The front housing of a sewer camera turns endlessly about the pipe's axis and carries the tilting camera head. Its datum is the joint face to the rear chassis, on the rotation axis. The tilt axis lies 95 mm forward. The head is 44 mm wide and sweeps 43 mm back from that axis, on 10 mm journals in 10 x 15 x 4 bearings, each with an O-ring. On the left, gears up to 5 mm wide stand 24.5, 45.5 and 60.5 mm behind the tilt axis, on a line that falls 8 degrees rearward; the last is on the tilt motor. Wires reach the head on the right. A circuit board 46 mm wide lies level inside, 18.5 mm above the rotation axis, and reaches 32 mm forward of the joint, with its plugs on top. The rotation motor, 12 x 10 mm, reaches 51 mm forward of the joint, 22 mm off the axis and low. Everything turns inside a 100 mm circle. The head stops at 135 degrees each way and may be pushed with 165 N. Water stands at 1 bar; 300 a year.

Housing and arms are one piece, so no joint can leak between the motors and the tilt bearings. I mill it from solid aluminium and cut the gap between the arms last, so that they stay stiff while their bearing seats are bored.

The section is a crowned octagon 67 mm wide and 74 mm high. The gap is 45 mm, which gives the head 0.5 mm a side and leaves arms 11 mm thick. Pockets 5.5 mm deep in their outer faces take the gears on the left and the wires on the right. An O-ring groove surrounds each, with the cover's screws outside it. The push of 165 N is small for these arms; the pockets set their thickness.

The wall behind the head steps 8 mm forward below the axis, where the rotation motor needs the length. Each bearing seat has its O-ring gland on the head's side, toward the water. A curved track in the left pocket's floor stops a pin on the tilt gear at about 137 degrees, just past its range.

The part in build123d (millimetres):

```python
"""Camera fork. The origin is on the rotation axis, 13 mm behind the joint face to the chassis; x right, y forward, z up."""

from contextlib import contextmanager
from math import acos, atan2, cos, degrees, hypot, radians, sin, tan
from build123d import *

SLIP = 0.05
LEAD_IN = 0.4
UNDER = 0.02
GROOVE_W = 2.1
GROOVE_DEEP = 1.15
PITCH = {1.6: 0.35, 2: 0.4, 2.5: 0.45, 3: 0.5, 4: 0.7, 5: 0.8, 6: 1, 8: 1.25}  # ISO 261
CAM_BACK = 7
CAM_SEAM = 13
CAM_WALL = 57.5
CAM_CHIN = 65.5
TILT_Y = 108
CAM_X = 33.5
CAM_TOP = 37
CAM_ROOM = (24, 32)
FORK_IN = 22.5
FORK_FLOOR = 28
FORK_R = 21.5
CAM_COVER = 3
LOOP_W, LOOP_L = 20, 16  # the wire loop's room in the right cover
FINE_M, PINION_Z, ROLL_Z, TILT_Z, TILT_IDLER_Z, ROLL_ANGLE, TILT_SLOPE = 0.5, 18, 70, 56, 42, -54, 8
TILT_RANGE = 135
TILT_STOP = 10.5
TILT_LIP = 23.2
TILT_SEAT = 25.1
TILT_GLAND = 12.65
SMALL_L = 32
SMALL_PCD = 9
BRACKET_Y = 30
BRACKET_T = 2
X = Vector(1, 0, 0)
Y = Vector(0, 1, 0)
Z = Vector(0, 0, 1)
CUT = Mode.SUBTRACT
SIDES = (-1, 1)


def at(point, z=Z, x=None):
    return Location(Plane(origin=point, z_dir=z, x_dir=x))


def up(z):
    return Pos(0, 0, z)


def spin(angle):
    return Rot(0, 0, angle)


def polar(r, angle, centre=(0, 0)):
    return centre[0] + r * cos(radians(angle)), centre[1] + r * sin(radians(angle))


def ring(pcd, count, z=0, start=0):
    return [Pos(*polar(pcd / 2, start + k * 360 / count), z) for k in range(count)]


def across(side, x, y=0, z=0):
    """A place whose z points out of that side."""
    return at((side * x, y, z), X * side, Y)


HERE, FLIP = Location(), Rot(180, 0, 0)
ROLL_LINE = at((0, 0, 0), Y, X) * spin(-ROLL_ANGLE)
ROLL_MOTOR = ROLL_LINE * Pos(FINE_M * (ROLL_Z + PINION_Z) / 2, 0, BRACKET_Y + BRACKET_T) * FLIP
TILT_LINE = Pos(0, TILT_Y, 0) * Rot(TILT_SLOPE, 0, 0) * at((0, 0, 0), -X, -Y)
TILT_PINS = [FINE_M * ((TILT_Z + TILT_IDLER_Z) / 2 + k * TILT_IDLER_Z) for k in range(2)]
TILT_REACH = TILT_PINS[-1] + FINE_M * (TILT_IDLER_Z + PINION_Z) / 2
TILT_MOTOR = TILT_LINE * Pos(TILT_REACH, 0, CAM_ROOM[0])


@contextmanager
def extruded(axis, start, end, mode=Mode.ADD):
    """A sketch across an axis, extruded from start to end. It is drawn in y, z across X; x, z across Y; x, y across Z."""
    plane = Plane.YZ.offset(start) if axis == X else Plane.XZ.offset(-start) if axis == Y else Plane.XY.offset(start)
    with BuildSketch(plane) as sketch:
        yield sketch
    extrude(sketch.sketch, amount=abs(end - start), dir=axis if end > start else -axis, mode=mode)


def rounded_line(corners, closed=True):
    """Lines through corners (u, v) or (u, v, radius)."""
    points, edges, marks = [Vector(*c[:2]) for c in corners], [], []
    for k, (corner, p) in enumerate(zip(corners, points)):
        if len(corner) < 3 or not corner[2]:
            marks.append((p, p))
            continue
        a, b = (points[k - 1] - p).normalized(), (points[(k + 1) % len(points)] - p).normalized()
        half = acos(a.dot(b)) / 2
        marks.append((p + a * (corner[2] / tan(half)), p + b * (corner[2] / tan(half))))
        edges.append(Edge.make_three_point_arc(marks[-1][0], p + (a + b).normalized() * (corner[2] / sin(half) - corner[2]), marks[-1][1]))
    edges += [Edge.make_line(a[1], b[0]) for a, b in zip(marks, marks[1:] + marks[:closed]) if (a[1] - b[0]).length > 1e-6]
    return Wire.combine(edges, 1e-5)[0]


def outline(*corners, mode=Mode.ADD):
    face = Face(rounded_line(corners))
    add(face if face.normal_at().Z > 0 else -face, mode=mode)


def rect(u0, u1, v0, v1, r=0, mode=Mode.ADD):
    outline((u0, v0, r), (u1, v0, r), (u1, v1, r), (u0, v1, r), mode=mode)


def discs(r, *centres, mode=Mode.ADD):
    with Locations(*centres):
        Circle(r, mode=mode)


def both_sides(*corners):
    return [*corners, *[(-c[0], *c[1:]) for c in reversed(corners)]]


def nose(centre, r, first, last):
    """Two corners that carry an outline from the point first, anticlockwise round a circle, to the point last."""
    a, b = [degrees(atan2(p[1] - centre[1], p[0] - centre[0]) + s * acos(r / hypot(p[0] - centre[0], p[1] - centre[1]))) for p, s in ((first, 1), (last, -1))]
    quarter = (b - a) % 360 / 4
    return [(*polar(r / cos(radians(quarter)), a + k * quarter, centre), r) for k in (1, 3)]


def holes(places, *steps):
    """Stepped holes along -z of each place, from steps (diameter, depth)."""
    corners = [(0, 0, -steps[0][1]), *[(d / 2, 0, -depth) for d, depth in steps], *[(0, 0, -steps[-1][1])] * bool(steps[-1][0])]
    cutter = Solid.revolve(Face(Wire.make_polygon(corners)), 360, Axis.Z)
    with Locations(*places):
        add(cutter, mode=CUT)


def plain(d, depth, start=0):
    return (d, start), (d, depth)


def seat(d, depth, start=0):
    return (d + 2 * LEAD_IN, start), (d, start + LEAD_IN), (d, depth)


def drilled(d, depth, start=0):
    return (d, start), (d, depth), (0, depth + d / 2 / tan(radians(59)))


def cord_groove(axis, face, into, path):
    """The groove of an O-ring that follows a path in a flat face."""
    with extruded(axis, face, face + into * GROOVE_DEEP, CUT):
        add(path(GROOVE_W / 2))
        add(path(-GROOVE_W / 2), mode=CUT)


class Screws:
    """A set of like screws: their places (under a cap head, or level with the top of a countersunk one, z outward), and the holes that they need."""

    KINDS = {"Cap": "ISO4762", "Countersunk": "ISO10642", "Button": "ISO7380", "Flat": "ISO7046"}
    CAP_HEAD = {2: 3.8, 2.5: 4.5, 3: 5.5, 4: 7, 5: 8.5, 6: 10, 8: 13}
    CLEAR = {1.6: 1.8, 2: 2.4, 2.5: 2.9, 3: 3.4, 4: 4.5, 5: 5.5, 6: 6.6, 8: 9}

    def __init__(self, kind, d, length, grip, places):
        self.kind, self.d, self.length, self.grip, self.places = kind, d, length, grip, places
        self.name = f"{kind} screw M{d}x{length}"

    def on(self, *frames):
        return [frame * place for frame in frames or [HERE] for place in self.places]

    def clear(self, *frames, sunk=0):
        d, head = self.CLEAR[self.d], 2.24 * self.d
        if self.kind in ("Countersunk", "Flat"):
            holes(self.on(*frames), (head, 0), (d, (head - d) / 2), (d, self.grip))
        else:
            holes(self.on(*frames), *plain(self.CAP_HEAD[self.d] + 0.5, 0, -sunk) * bool(sunk), *plain(d, self.grip))

    def tap(self, *frames, through=0):
        pitch = PITCH[self.d]
        if through:
            holes(self.on(*frames), *plain(self.d, self.grip + through, self.grip))
        else:
            holes(self.on(*frames), *tapped(self.d, self.length + 2 * pitch, self.grip))


def tapped(d, depth, start=0):
    return *plain(d, depth, start), *drilled(d - PITCH[d], depth + 2 * PITCH[d], depth)


CHASSIS_SCREWS = Screws("Countersunk", 3, 12, CAM_SEAM - CAM_BACK, [at((s * 29, CAM_BACK, e * 12), -Y) for s in SIDES for e in SIDES])
FORK_SCREWS = Screws("Countersunk", 2, 8, CAM_COVER, [Pos(y, e * 20.5, CAM_COVER) for y in (22, 73, 100) for e in SIDES])
BROW_SCREW = Screws("Cap", 2.5, 6, 0, [Pos(29, 54, 25.5)])
SMALL_SCREWS = {t: Screws("Flat", 1.6, t + 2, t, ring(SMALL_PCD, 2, t, 90)) for t in (2, 4)}


def octagon(x, y, corner):
    return both_sides((x - corner, -y), (x, corner - y), (x, y - corner), (x - corner, y))


def camera_section():
    outline(*octagon(CAM_X, CAM_TOP + 1, 13))
    for e in SIDES:
        discs(130, (0, e * (CAM_TOP - 130)), mode=Mode.INTERSECT)


def camera_room(grow=0):
    with BuildSketch() as room:
        RectangleRounded(2 * (CAM_ROOM[0] + grow), 2 * (CAM_ROOM[1] + grow), 6 + grow)
        rect(-12 - grow, 12 + grow, 0, CAM_ROOM[1] + 1.2 + grow, 6 + grow)  # headroom over the board's bus plug
    return room.sketch


def fork_outline():
    low, top = (46, -CAM_TOP - 1), (46, CAM_TOP + 1)
    outline((CAM_SEAM, low[1]), low, *nose((TILT_Y, 0), FORK_R, low, top), top, (CAM_SEAM, top[1]))


def fork_pocket(grow=0):
    with BuildSketch() as pocket:
        for r, reach in ((15.3, 0), (11.5, TILT_PINS[0]), (11.5, TILT_PINS[1]), (8, TILT_REACH)):
            discs(r + grow, polar(-reach, TILT_SLOPE, (TILT_Y, 0)))
    return pocket.sketch


def fork_path(grow=0):
    with BuildSketch() as path:
        add(fork_pocket(2 + grow))
        discs(LOOP_W / 2 + 1 + grow, (TILT_Y - LOOP_L, 1))  # passes over the wire loop
        fillet([v for v in path.vertices() if v.X < TILT_Y], 6 - grow)
    return path.sketch


with BuildPart() as fork:
    tip = TILT_Y + FORK_R + 10
    with extruded(Y, CAM_SEAM, tip):
        camera_section()
    with extruded(X, -CAM_X - 1, CAM_X + 1, Mode.INTERSECT):
        fork_outline()
    for wall, low in ((CAM_CHIN, -CAM_TOP), (CAM_WALL, -8)):
        with extruded(Z, low, CAM_TOP, CUT):
            rect(-FORK_IN, FORK_IN, wall, tip, 5.5)
    with extruded(Y, CAM_SEAM, CAM_WALL - 2.7, CUT):
        add(camera_room())
    holes([ROLL_MOTOR], *plain(16, SMALL_L + 0.3))
    for s in SIDES:
        with extruded(X, s * FORK_FLOOR, s * CAM_X, CUT):  # gears on the left, wires on the right
            add(fork_pocket())
        cord_groove(X, s * CAM_X, -s, fork_path)
    holes([across(s, FORK_FLOOR, TILT_Y) for s in SIDES], *seat(15, FORK_FLOOR - TILT_SEAT), *seat(TILT_GLAND, FORK_FLOOR - TILT_LIP, FORK_FLOOR - TILT_SEAT),
          *plain(10.3, 6, FORK_FLOOR - TILT_LIP))  # 6700 seats, each behind an O-ring that seals on the shaft
    with BuildSketch(Plane(TILT_LINE * up(FORK_FLOOR))) as track:
        SlotArc(Edge.make_three_point_arc(*[polar(TILT_STOP, k * (TILT_RANGE + 1)) for k in (-1, 0, 1)]), 3.4)
    extrude(track.sketch, amount=-1.8, mode=CUT)
    holes([TILT_LINE * Pos(u, 0, FORK_FLOOR) for u in TILT_PINS], *plain(3 - UNDER, 3.9))
    holes([TILT_MOTOR * FLIP], *plain(4 + SLIP, 4))
    holes([TILT_LINE * Pos(TILT_REACH, 0, -CAM_ROOM[0])], *plain(10, 4))
    SMALL_SCREWS[4].clear(TILT_MOTOR)
    CHASSIS_SCREWS.tap()
    holes(BROW_SCREW.places, *plain(5, 0, -8))
    BROW_SCREW.tap()
    FORK_SCREWS.tap(*[across(s, CAM_X) for s in SIDES])

result = fork.part
```
